To ease hand starting, a pin in the engine's camshaft lifts the exhaust valve until a flyweight turns it away; this spring holds the weight in.

Datum is the axis of the 4 mm pin that the weight turns with. The spring sits round this pin, in a gap of 5.0 mm between the weight and a collar on the camshaft. The camshaft's surface passes 3.75 mm from the pin's axis.

One end hooks into a 1.6 mm hole in the weight, the other into a 1.0 mm hole, 3 mm deep, in the collar. The hooks bear 6.7 mm from the axis. With the weight in they stand 127° apart, on the camshaft's side; the weight then swings out by 87°.

The weight must stay in up to 900 rpm, which takes 6 N mm, and be right out at about 1,600 rpm, where it pulls with 14 N mm.

Hot oil mist; 30,000 a year.

Two torques fix the rate: 6 N mm with the weight in and about 14 after 87°, or 1.52 rad. That asks for some 5.3 N mm per radian.

Wire of 0.5, coiled six times at a mean diameter of 6, comes close. Counting the legs as 0.2 of a turn, it gives 206,000 × 0.5⁴ / (64 × 6 × 6.2) = 5.4 N mm per radian. The spring is fitted with about 1.1 rad of preload and ends at 14.2 N mm.

Those six turns are the spring as fitted, with the hooks 127° apart. Wound to that shape it would have no preload, and would hold the weight in with nothing instead of 6 N mm. So the program draws it free, with the hooks 6 / 5.4 = 1.11 rad, or 64°, closer: 63° apart. That is 2,098° of coil at a mean diameter of 6.2. It is 62° short of six turns, and the wider coil brings the hooks nearer by the rest. Wound up until they stand 127° apart, it comes back to six turns at 6.

Fitted, the coil is 6.5 outside, so it clears the camshaft by 0.5, and 5.5 inside, which leaves room round the 4 pin as it winds up. Its 5.8 free turns at a pitch of 0.625 stand 4.1 high in the 5.0 gap.

The legs run off 6 long and end in hooks 2.4 long, one each way along the axis, which drop into the holes without any other fixing. The weight's hook goes in first; the other is then turned on by 64° to meet its hole in the collar.

With the weight out, the wire sees 32 × 14.2 / (π × 0.5³) = 1,160 MPa, so it must be spring steel. A wire former coils and hooks it in one go.

CAD program (build123d, mm):

```python
"""Release spring, drawn free; fitting it turns its hooks 64 degrees further apart, which preloads it."""

import math
from build123d import *

RELEASE_SPRING = (0.5, 3.1, 2098, 6, 2.4)  # free; six turns at a radius of 3 once fitted


def polar(r, degrees):
    return r * math.cos(math.radians(degrees)), r * math.sin(math.radians(degrees))


def disc(d, at=(0, 0)):
    return Face(Wire.make_circle(d / 2, Plane((*at, 0))))


def torsion_hooks(wire, r, angle, leg, hook):
    """Where the two hooks of a torsion spring stand."""
    return (r, -leg), tuple(Vector(polar(r, angle)) + Vector(polar(leg, angle + 90)))[:2]


def torsion_spring(wire, r, angle, leg, hook):
    """Coiled through angle about z, from the x axis; the legs end in hooks that point down and up."""
    pitch, bend = 1.25 * wire, 2 * wire
    first, last = torsion_hooks(wire, r, angle, leg, hook)
    height = pitch * angle / 360
    with BuildLine(mode=Mode.PRIVATE) as path:
        FilletPolyline((*first, -hook), (*first, 0), (r, 0, 0), radius=bend)
        for a in range(0, angle, 90):
            ThreePointArc(*[(*polar(r, b), pitch * b / 360) for b in (a, (a + min(a + 90, angle)) / 2, min(a + 90, angle))])
        FilletPolyline((*polar(r, angle), height), (*last, height), (*last, height + hook), radius=bend)
    sweep(Pos(*first, -hook) * disc(wire), path.wire())


with BuildPart() as part:
    torsion_spring(*RELEASE_SPRING)

result = part.part
```
